Fingers wrap this front half of an electronic pipette's housing (10,000 a year); heights are from the bench, forward distances from the thumb button's axis. It meets a base, whose lip stands inside, at a seam falling from 70 mm in front to 28 mm at the axis, a cap at 124 to 138 mm and a rear cover along its widest line; it carries a frame by 2.4 mm holes 11.8 mm forward, 76 mm high and 8.7 mm each side, and a nozzle unit and deck by others 8 mm forward, 117 mm high and 12 mm each side. Through its nose, centred 47 mm forward, 110.7 mm high and pointing 21° down, slides a 16.2 mm sleeve whose 19.2 x 18.1 mm collar must stop 4.5 mm behind its face under 9 N; tip fitting pushes the unit back with 30 N, and drips must stay out.

The shell has to fit the hand, carry three units and stop a moving sleeve. At 10,000 a year a mould pays, and PC-ABS is tough enough for a housing with 2 mm walls.

The seam to the rear cover follows the widest line, so the flanks leave the mould forward without undercuts. The four screw bosses point the same way. Their 1.7 mm holes take 2.2 mm tapping screws; fitting a tip puts about 30 / 2 = 15 N on each of the upper pair.

The nose keeps a ring 4.5 mm thick with a 16.6 mm hole. That leaves the sleeve 0.2 mm all round, and the collar lands on π × (9.6 × 9.05 − 8.3²) = 56.5 mm².

Along the base the shell is rebated inside, so that its outer 1.1 mm hangs over the base's lip and drips run past the joint. At the rear a lip reaches 1.1 mm past the seam.

The model, in CadQuery:

```python
"""Front shell."""

from math import cos, radians, sin
import cadquery as cq

WALL, SEAM = 2, 0.2
PILOT = 1.7
BOSS = 4.4
BITE = 5.6
NOSE_X, NOSE_Z, NOSE_R, SLOPE = -47, 110.7, 10.5, 21
NOSE_T = 4.5  # the ring inside the nose that stops the sleeve
NOZZLE = cq.Plane(
    origin=(NOSE_X, 0, NOSE_Z),
    xDir=(-sin(radians(SLOPE)), 0, cos(radians(SLOPE))),
    normal=(cos(radians(SLOPE)), 0, sin(radians(SLOPE))),
)  # z runs back along the nozzle
CHIN, BROW = (NOZZLE.toWorldCoords((r, 0, 0)) for r in (-NOSE_R, NOSE_R))
ROWS = [  # from the floor, up the grip and round into the nose: front x z, widest x z, half width, rear x z, fullness front and rear
    (-35, 0, 6.5, 0, 25, 32, 0, 0.4, 0.85),
    (-38, 8, 6, 8, 27, 40, 8, 0.4, 0.85),
    (-40.5, 15, 4.5, 15, 28, 51, 15, 0.39, 0.82),
    (-41, 22, 2, 22, 28.5, 48.5, 22, 0.39, 0.74),
    (-40.5, 29, 0, 29, 28.5, 44, 29, 0.39, 0.66),
    (-39.5, 35, 0, 35, 28, 33.5, 35, 0.41, 0.59),
    (-38.5, 42, 1, 42, 24.5, 24, 42, 0.47, 0.55),
    (-35.5, 50, 3, 50, 21, 22.5, 50, 0.53, 0.55),
    (-31.5, 60, 5, 60, 19.5, 23.5, 60, 0.55, 0.55),
    (-24.5, 70, 6.5, 71, 18.5, 25, 71, 0.55, 0.55),
    (-22, 80, 8, 83, 18, 26, 83, 0.55, 0.55),
    (-22.5, 88.5, 9, 96, 18, 27, 96, 0.55, 0.55),
    (-24, 95.5, 8.5, 108, 18, 27.5, 109, 0.58, 0.55),
    (-25.5, 99.5, 7.5, 118, 17.7, 28, 122, 0.62, 0.55),
    (-27, 100.5, 6.5, 124, 17.5, 28.5, 134, 0.65, 0.6),
    (-28.2, 100.6, 5, 127.5, 17.3, 29, 141.5, 0.66, 0.62),
    (-29.4, 100.7, 2.5, 129, 17.1, 18.5, 144, 0.65, 0.63),
    (-30.6, 100.7, -1, 128.5, 16.8, 9, 149, 0.64, 0.62),
    (-31.8, 100.7, -5, 127, 16.5, -0.5, 146, 0.63, 0.62),
    (-33.2, 100.7, -11, 124.5, 16, -12.5, 150, 0.61, 0.59),
    (-35.5, 100.7, -20, 121, 15, -24, 137, 0.59, 0.58),
    (-39, 100.8, -33, 116, 13, -38, 130.5, 0.57, 0.56),
    (CHIN.x, CHIN.z, NOSE_X, NOSE_Z, NOSE_R, BROW.x, BROW.z, 0.55, 0.55)]
BASE_SEAM = [(-30, 70), (-26, 70), (-24.5, 67), (-23.5, 57), (-22.3, 47), (-19.5, 39.5), (-14, 34.8), (-6.5, 31.7), (0.5, 28), (7, 22), (17, 13.5), (28, 9.8), (39, 10.8), (54, 12)]
REAR_SEAM = [(0, 20), (0.3, 36), (2.8, 48), (5.5, 63), (7.7, 79), (8.8, 95), (8.6, 110), (6.8, 124), (3.5, 138), (2, 143)]
CAP_SEAM = [(-42, 132.5), (-38, 129.5), (-33, 126), (-26, 124), (-20, 125.5), (-15, 130.4), (-9.5, 135.5), (-3, 137.5), (3.5, 138), (8, 138)]
BASE_DRAW = 40  # the base leaves its mould, and goes on, at this angle from upright
DRAW = cq.Vector(sin(radians(BASE_DRAW)), 0, cos(radians(BASE_DRAW)))
LIP = 1.1
LIP_IN = 1.05
LIP_Z = (32, 136)
BASE_LIP = 1.4
BASE_LIP_IN = 1.2
SLEEVE_R = 8
FRAME_SCREWS, FRAME_FACE = [(8.7, 76), (-8.7, 76)], (-11.8, -10)  # y z; x of the two faces
NOSE_SCREWS, NOSE_FACE = [(12, 117), (-12, 117)], (-8, -6, -4)


def row(u):
    """The rows blended smoothly; u counts rows."""
    rows = [[2 * a - b for a, b in zip(ROWS[0], ROWS[1])], *ROWS, [2 * a - b for a, b in zip(ROWS[-1], ROWS[-2])]]
    i = max(0, min(int(u), len(ROWS) - 2))
    t = u - i
    shares = ((1 - t) ** 3, 3 * t**3 - 6 * t * t + 4, -3 * t**3 + 3 * t * t + 3 * t + 1, t**3)
    return [sum(s * v for s, v in zip(shares, column)) / 6 for column in zip(*rows[i:i + 4])]


def spot(u, v):
    """A point of the body's right side; v runs from -1 at the front through 0 at the widest line to 1 at the rear."""
    fx, fz, mx, mz, half, rx, rz, front, rear = row(u)
    x, z, full = (fx, fz, front) if v < 0 else (rx, rz, rear)
    t = 1 - abs(v)
    b = ((1 - t) ** 3, 3 * t * (1 - t) ** 2, 3 * t * t * (1 - t), t**3)
    out = b[0] + b[1] + b[2] * full
    return cq.Vector(mx + (x - mx) * out, half * (b[1] * (0.55 + full) / 2 + b[2] + b[3]), mz + (z - mz) * out)


def under(u, v, depth):
    """The point that lies depth under the skin; the floor and the nose stay flat."""
    inward = (spot(u, v + 1e-4) - spot(u, v - 1e-4)).cross(spot(u + 1e-4, v) - spot(u - 1e-4, v)).normalized()
    end = {0: cq.Vector(0, 0, 1), len(ROWS) - 1: NOZZLE.zDir}.get(u, cq.Vector(0, 0, 0))
    inward = inward - end * inward.dot(end)
    p = spot(u, v) + inward * (depth / inward.Length**2)
    return cq.Vector(p.x, p.y * (abs(v) < 1), p.z)


def skin(depth=0):
    """The whole body, or the body less a skin of that depth."""
    points = [[under(i / 4, j / 16, depth) for j in range(-16, 17)] for i in range(4 * len(ROWS) - 3)]
    side = cq.Face.makeSplineApprox(points, tol=0.03, minDeg=3)
    ends = [
        cq.Face.makeFromWires(cq.Wire.assembleEdges([edge, edge.mirror("XZ")]))
        for edge in side.Edges()
        if edge.Center().y > 1
    ]
    return cq.Solid.makeSolid(cq.Shell.makeShell([side, side.mirror("XZ"), *ends]))


def across(curve, corners, shift=(0, 0)):
    """A region of the side view, bounded by a seam and some far corners, drawn through the whole width."""
    region = cq.Workplane("XZ", origin=(shift[0], 0, shift[1])).spline(curve)
    for corner in corners:
        region = region.lineTo(*corner)
    return region.close().extrude(80, both=True)


def base_side(grow=0):
    return across(BASE_SEAM, [(99, 30), (99, -60), (-99, -60), (-99, 70)], (grow, grow))


def rear_side(shift=0):
    return across(REAR_SEAM, [(2, 199), (99, 199), (99, -60), (0, -60)], (shift, 0))


def cap_side(grow=0):
    return across(CAP_SEAM, [(99, 138), (99, 199), (-42, 199)], (0, -grow))


def base_plug(depth, length):
    """What lies deeper than depth under the skin at the base's seam, carried along the base's draw."""
    edge = cq.Edge.makeSpline([cq.Vector(x, -40, z) for x, z in BASE_SEAM])
    seam = cq.Face.makeRuledSurface(edge, edge.translate(cq.Vector(0, 80, 0)))
    return cq.Solid.extrudeLinear(skin(depth).intersect(seam).Faces()[0], DRAW * length)


def base_rebate():
    return base_plug(BASE_LIP_IN - 0.1, BASE_LIP + SEAM)


def slab(z0, z1):
    return cq.Workplane("XY", origin=(0, 0, z0)).rect(300, 300).extrude(z1 - z0)


def pin(at, way, d, length):
    """A round boss or hole, d across."""
    return cq.Solid.makeCylinder(d / 2, length, cq.Vector(at), cq.Vector(way))


FRONT = (-1, 0, 0)


def room():
    return cq.Workplane(obj=skin(WALL)).cut(pin(NOZZLE.toWorldCoords((0, 0, NOSE_T)), NOZZLE.zDir * -1, 30, 8))


def boss(x, y, z):
    """A slot-shaped boss that widens by a degree on its way to the front."""
    return (
        cq.Workplane("YZ", origin=(x, y * 1.4, z))
        .slot2D(0.8 * abs(y) + BOSS - 0.2, BOSS - 0.2)
        .extrude(-32, taper=-1)
    )


inner = skin(LIP_IN)
lip = rear_side(-1).cut(rear_side(LIP)).intersect(slab(*LIP_Z)).intersect(inner)

shell = (
    cq.Workplane(obj=skin())
    .faces("<X").edges().fillet(1.2)
    .cut(base_side(SEAM))
    .cut(cap_side())
    .cut(rear_side(-SEAM))
    .union(lip)
    .cut(base_rebate())
    .cut(room())
)
for x, (y, z) in [(FRAME_FACE[0], p) for p in FRAME_SCREWS] + [(NOSE_FACE[0], p) for p in NOSE_SCREWS]:
    shell = shell.union(boss(x, y, z).intersect(inner))
shell = shell.cut(pin(NOZZLE.toWorldCoords((0, 0, -1)), NOZZLE.zDir, 2 * SLEEVE_R + 0.6, NOSE_T + 1.5))
for p in FRAME_SCREWS:
    shell = shell.cut(pin((FRAME_FACE[0], *p), FRONT, PILOT, BITE))
for p in NOSE_SCREWS:
    shell = shell.cut(pin((NOSE_FACE[0], *p), FRONT, PILOT, BITE + 0.6))

result = shell
```
